- Keeps a belt pulley at its distance from a ball bearing on an 8 mm spindle that turns at up to 8,000 rpm.
- Above it: the inner ring of a 608 bearing, end face 8 to 12.5 mm in diameter. The outer ring stands still and must not be touched.
- Below it: the pulley's hub, 16 mm across, its face 3 mm from the bearing.
- Around it: the lugs of a retaining ring, which leave a clear diameter of 14.6 mm.
- A nut on the spindle clamps the whole stack; take 1 kN.
- 100 a year. Stray solvent vapour, no liquid.

Only the inner ring may be pressed, so the outside diameter has to stay under 12.5 mm. I take 11.5 mm, which lands fully on the ring and passes the retaining ring's lugs with 1.5 mm to spare all round. The bore is 8.1 mm: it slides over the spindle, and being only 0.05 mm loose a side it can hardly sit off centre and unbalance anything.

That leaves a ring area of π/4 × (11.5² − 8.1²) = 52 mm², so 1 kN presses it with 19 MPa. Almost any metal would do. I choose 303 stainless because it turns cleanly and doesn't rust in solvent vapour.

The length is 3 mm. It is turned from bar, and the two end faces must be parallel, since a wedge here would bend the spindle when the nut is tightened.

The part in build123d (millimetres):

```python
"""Pulley spacer."""

from build123d import *

UP = (Align.CENTER, Align.CENTER, Align.MIN)
NUT_Z, NUT_H = 66, 4
PULLEY_Z = NUT_Z + NUT_H
PULLEY_L = 16
LOW_BEARING_Z = 89
SPACER_D = 11.5
SPACER_BORE = 8.1
PULLEY_SPACER_L = LOW_BEARING_Z - PULLEY_Z - PULLEY_L
outside = SPACER_D
bore = SPACER_BORE
length = PULLEY_SPACER_L

with BuildPart() as tube:
    Cylinder(outside / 2, length, align=UP)
    Hole(bore / 2)

result = tube.part
```
